- Carries the rear wheels of a toy car; a second one carries idle sprockets.
- Datum: the car's centreline. The axle turns in 8.00 mm holes in two ABS frames, from 25 to 35 mm on each side. Only the middle 4.6 mm of each hole is plain, from 27.7 to 32.3 mm; its mouths widen to 8.7 mm.
- Hubs, 12 mm across and 10 mm long, push on from both ends. The outermost ends at 75 mm, and the axle may not stick out beyond it.
- Hubs must turn with the axle without screws or keys. Their bores will be cut to suit its section.
- Worst load: the whole car, 5 N, on one wheel centred at 70 mm.
- Up to about 2,300 rpm for a few seconds, splashed with water, never oiled.
- Yearly need: 60,000.

It has to be round enough to run in an 8 mm hole, yet turn a hub without a key. A cross does both: four arms, 2.4 mm thick, end on a 7.7 mm circle. That leaves 0.15 mm all round in the frame.

Acetal runs dry on ABS and doesn't rust. The wheel's centre is 37.7 mm outside the plain part of the frame's hole, so 5 N gives 189 N mm. On a section modulus of about 24 mm³ that is 8 MPa, which is low for acetal.

The length is 150 mm, flush with the outer hubs. An open-and-shut injection mould is enough: the arms are only 2.65 mm deep, and they keep one thickness so that a hub fits anywhere along them. A 0.8 mm bevel at each end finds the hub's bore.

The model, in OpenSCAD:

```openscad
// Long axle.

$fn = 96;

LEAD_IN = 0.4;
AXLE_D = 7.7;
AXLE_ARM = 2.4;
LONG_AXLE_L = 150;

// Half a section, as [radius, z] corners, revolved about Z.
module turned(points) {
    rotate_extrude()
        polygon(points);
}

// The axle's four-armed section.
module cross_section(across, arm) {
    intersection() {
        union() {
            square([across + 1, arm], center = true);
            square([arm, across + 1], center = true);
        }
        circle(d = across);
    }
}

length = LONG_AXLE_L;

tip = AXLE_D / 2 - 2 * LEAD_IN;

intersection() {
    linear_extrude(height = length, center = true)
        cross_section(AXLE_D, AXLE_ARM);
    turned([
        [0, -length / 2],
        [tip, -length / 2],
        [tip + 2, 2 - length / 2],
        [tip + 2, length / 2 - 2],
        [tip, length / 2],
        [0, length / 2]
    ]);
}
```
